Above each drum of a mower, a 3 mm sheet steel cap keeps crop off the bearings. It is welded under a steel beam and overhangs the beam's rear wall by 112 mm. Two braces per cap must keep that overhang from flapping.

Measured from the corner where the wall meets the cap's flat top:
- the cap is to be held 46 mm behind the wall, 95 mm to each side of the drum's axis;
- the wall is upright, and free for 100 mm above the cap;
- along the wall, each brace has 30 mm to either side of its own middle.

There is no steady load, only thrown stones and crop, and the shake of a drum at 1,920 rpm. Rain and wet crop lie on the cap. With two caps to a machine, 1,600 braces are needed a year.

A short strut from the cap up to the wall holds the overhang far more stiffly than the 3 mm sheet can hold itself. At 1,600 a year it should need nothing but two saw cuts, so I use 45 × 5 mm flat bar in S235, welded at both ends and painted with the beam.

The bar leans 30 degrees from upright. From a foot 46 mm behind the wall it then meets the wall 80 mm up, inside the free height, with 92 mm of bar along its middle line.

The ends are mitred to suit: the foot lies flat on the cap and the top lies flat against the wall, so both welds have a closed joint. The 45 mm width spreads the foot along the thin cap and stays within the 60 mm of room. There are no holes or bends.

The part in CadQuery (millimetres):

```python
"""Cap brace, drawn with the bar upright along Z and the origin in the middle of its foot.

On the machine it leans 30 degrees toward +X, where the wall stands, 46 mm from the origin.
"""

from math import radians, tan
import cadquery as cq

BRACE_W = 45
BRACE_T = 5
BRACE_L = 92
BRACE_LEAN = 30

foot, top = (BRACE_T / 2 * tan(radians(a)) for a in (BRACE_LEAN, 90 - BRACE_LEAN))

result = (
    cq.Workplane("XZ")
    .polyline(
        [
            (-BRACE_T / 2, -foot),
            (BRACE_T / 2, foot),
            (BRACE_T / 2, BRACE_L - top),
            (-BRACE_T / 2, BRACE_L + top),
        ]
    )
    .close()
    .extrude(BRACE_W / 2, both=True)
)
```
